- Joins the fuel from four tanks and sends it up into a filter.
- Datum: top face, on the vehicle's centre line. It hangs under the deck on 2 mm insulating washers, by four M4 screws on a 27 mm square.
- Top centre: the filter's M14 × 1.5 stud, 12 mm long. The filter and all that stands on it weigh about 1.9 kg and rise 300 mm.
- Four sides: M12 × 1 pipe unions with 8 mm threads, 50 mm below the datum.
- One side also takes an M10 × 1 priming valve, 24 mm below the datum.
- Underneath: an M10 × 1 service valve, 22 mm long, which must clear a shield 92 mm below the datum.
- Hydrazine at 24 bar, 0.42 litres a second in all.
- 7 g upright, 3 g sideways. Four a year.

Seven connections meet here, all square or parallel to each other, so a block milled from square bar is simpler than a welded manifold and has no seams to leak. Titanium grade 2 suits hydrazine.

The block is 38.1 mm square and 62 mm high. With the service valve it reaches 84 mm down and clears the shield by 8 mm.

The main bores are 7.5 mm. All the fuel leaves through one of them at 420,000 / 44.2 = 9.5 m/s. A 4.5 mm bore would raise that to 26 m/s and the velocity pressure from about 0.5 to 3.5 bar. The priming branch carries little, so 4.5 mm is enough there.

The union threads are 10 mm deep for 8 mm studs, and the filter's is 14 mm for 12, so each fitting seats on its face and not on the end of its thread. The side ports are drilled in a jig.

The part in FreeCAD (millimetres):

```python
"""Collector. The origin is the centre of its underside, z up; the brief's datum, the top face, is at z = 62."""

import FreeCAD as App
import Part
from FreeCAD import Vector
from math import cos, radians, sin, sqrt

FLIP = App.Placement(Vector(0, 0, 0), App.Rotation(Vector(1, 0, 0), 180))
UPRIGHT = App.Rotation(Vector(0, 1, 0), Vector(0, 0, 1), Vector(1, 0, 0))  # x across, y up, z outward
PITCH = {3: 0.5, 4: 0.7, 5: 0.8, 6: 1, 10: 1.5}
FEED_BORE, GAS_BORE, PORT_D, PORT_L, STACK_D, STACK_L = 7.5, 4.5, 10, 8, 14, 12  # DIN 3852, M10 x 1 and M14 x 1.5
PORT_TAP = (PORT_L + 2, 1, PORT_L + 4)  # thread's depth, pitch and drill's depth
STACK_PITCH = 1.5
UNION_THREAD_D = 12
BLOCK_W, COLLECTOR_H, COLLECTOR_PORT_Z, COLLECTOR_SCREW_AT = 38.1, 62, 12, 13.5
PRIMER_PORT_Z = 38


def ring(pcd, count, start=0):
    return [(pcd / 2 * cos(a), pcd / 2 * sin(a)) for a in (radians(start + 360 * k / count) for k in range(count))]


COLLECTOR_SCREWS = ring(2 * sqrt(2) * COLLECTOR_SCREW_AT, 4, 45)


def tapped(shape, places, d, depth, pitch=None, drill_depth=None):
    """A blind thread at each of the places, with its tap drill running on."""
    pitch = pitch or PITCH[d]
    shape = drilled(shape, places, d, depth)
    return drilled(shape, places, d - pitch, drill_depth or depth + 3 * pitch)


def drilled(shape, places, d, depth):
    """A hole from each of the places, down along its -z."""
    holes = []
    for place in places:
        hole = Part.makeCylinder(d / 2, depth, Vector(0, 0, -depth))
        hole.Placement = place
        holes.append(hole)
    return shape.cut(holes).removeSplitter()


def side_ports(count, across, z):
    port = App.Placement(Vector(across / 2, 0, z), UPRIGHT)
    return [
        App.Placement(Vector(0, 0, 0), App.Rotation(Vector(0, 0, 1), 360 * k / count)) * port
        for k in range(count)
    ]


COLLECTOR_PORTS, PRIMER_PORT = side_ports(4, BLOCK_W, COLLECTOR_PORT_Z), side_ports(4, BLOCK_W, PRIMER_PORT_Z)[1]

block = Part.makeBox(BLOCK_W, BLOCK_W, COLLECTOR_H, Vector(-BLOCK_W / 2, -BLOCK_W / 2, 0))

top = App.Placement(Vector(0, 0, COLLECTOR_H), App.Rotation())
block = tapped(block, [top], STACK_D, STACK_L + 2, STACK_PITCH)
block = drilled(block, [top], FEED_BORE, COLLECTOR_H)
screws = [App.Placement(Vector(x, y, COLLECTOR_H), App.Rotation()) for x, y in COLLECTOR_SCREWS]
block = tapped(block, screws, 4, 10)

block = tapped(block, [FLIP], PORT_D, *PORT_TAP)

block = tapped(block, COLLECTOR_PORTS, UNION_THREAD_D, *PORT_TAP)
block = drilled(block, COLLECTOR_PORTS, FEED_BORE, BLOCK_W / 2)

block = tapped(block, [PRIMER_PORT], PORT_D, *PORT_TAP)
block = drilled(block, [PRIMER_PORT], GAS_BORE, BLOCK_W / 2)

result = block
Part.show(result)
```
